- 1,000,000 a year, for the female half of an outdoor solar connector carrying 30 A.
- Datum: the cable end; positions in mm.
- A 4 to 6 mm² conductor, stripped 8, is crimped in with dies for a closed barrel 5.0 outside.
- The contact slides into a housing with a 6.2 guide bore as far as 10.2, then a bore of at least 5.6 ahead of 11.2. An end wall stands at 28.2.
- Six steel leaves, closing to 5.0 diameter, must catch one face at 9.0 and hold 50 N.
- A 4.0 pin enters the front by 6.5.
- Inside, a loose spring band surrounds the pin. It is 9.1 long and bears outward on a 4.6 bore. Its waist must lie at 26.0, 7.6 from its rear end, and it must not come out.
- The part is plated, and the bath must drain from its hollows.

The spring band supplies the pressure, so this part can be plain copper ETP: soft enough to cold-head from wire and to roll at the rim. It is silver plated.

The front tube is 5.4 mm outside and ends at 28.0 mm, 0.2 mm short of the end wall. Around the band its bore is 4.6 mm. That leaves π(2.7² - 2.3²) = 6.3 mm², or 4.8 A/mm² at 30 A.

The band sits between a step at 18.4 mm, where the bore narrows to 4.0 mm, and the front rim, rolled in to 4.16 mm. The space is 9.2 mm long, which gives 0.1 mm of play. The rim still passes the pin.

A floor 1.5 mm thick stops the conductor. A 2 mm hole through it drains the plating bath. The crimp barrel has a 3.5 x 8 mm bore. A single 6.0 mm collar at 9.0 mm gives the leaves their face, and the cone ahead of it spreads them.

CAD program (CadQuery, mm):

```python
"""Socket contact."""

import cadquery as cq

BLEND = 0.3
LEAD_IN = 0.4
GRIP = 14.3
NOSE = 22.7
NOSE_LIP = 4.8
TAIL_Z = 4
END_PLAY = 0.2
CRIMP, CRIMP_R, WIRE_R = 8, 2.5, 1.75  # one closed barrel for 4 to 6 mm2, IEC 60352-2
COLLAR, COLLAR_R, RAMP_END = (9, 10), 3, 11.2  # the only face that the retainer can catch
PIN_R = 2
SOCKET_R, SOCKET_BORE_R = 2.7, 2.3
WELL_Z, DRAIN_R = CRIMP + 1.5, 1  # the socket's floor stops the conductor, and is pierced for the plating bath
SOCKET_END = GRIP + NOSE - NOSE_LIP - TAIL_Z - END_PLAY
LIP, LIP_R, LIP_ROUND = 0.4, 2.08, 0.5  # the rim, rolled in over the contact spring
SPRING_RING = 1.6
SPRING_PLAY = 0.1
SPRING_LEAF = [(0, SPRING_RING), (0, 2), (-0.18, 7.6), (0.02, 9.1)]
SPRING_Z = SOCKET_END - LIP - SPRING_PLAY - SPRING_LEAF[-1][1]


def turned(outline):
    """A solid of revolution through (r, z), closed to the axis at both ends."""
    points = [(0, outline[0][1]), *outline, (0, outline[-1][1])]
    return cq.Workplane("XZ").polyline(points).close().revolve(360, (0, 0), (0, 1))


CRIMP_OUTLINE = [(WIRE_R - BLEND, CRIMP), (WIRE_R, CRIMP - BLEND), (WIRE_R, LEAD_IN), (WIRE_R + BLEND, 0), (CRIMP_R, 0)]
COLLAR_OUTLINE = [(CRIMP_R, COLLAR[0]), (COLLAR_R, COLLAR[0]), (COLLAR_R, COLLAR[1])]
WELL_OUTLINE = [(SOCKET_BORE_R, SPRING_Z), (PIN_R, SPRING_Z), (PIN_R, WELL_Z + BLEND), (PIN_R - BLEND, WELL_Z)]

lip = SOCKET_END - LIP
socket = turned([*CRIMP_OUTLINE, *COLLAR_OUTLINE, (SOCKET_R, RAMP_END), (SOCKET_R, SOCKET_END),
                 (LIP_R, SOCKET_END), (LIP_R, lip), (SOCKET_BORE_R, lip), *WELL_OUTLINE])
socket = socket.edges(">Z").edges(cq.selectors.RadiusNthSelector(-1)).fillet(LIP_ROUND)

result = socket.cut(cq.Workplane("XY").circle(DRAIN_R).extrude(SOCKET_END))
```
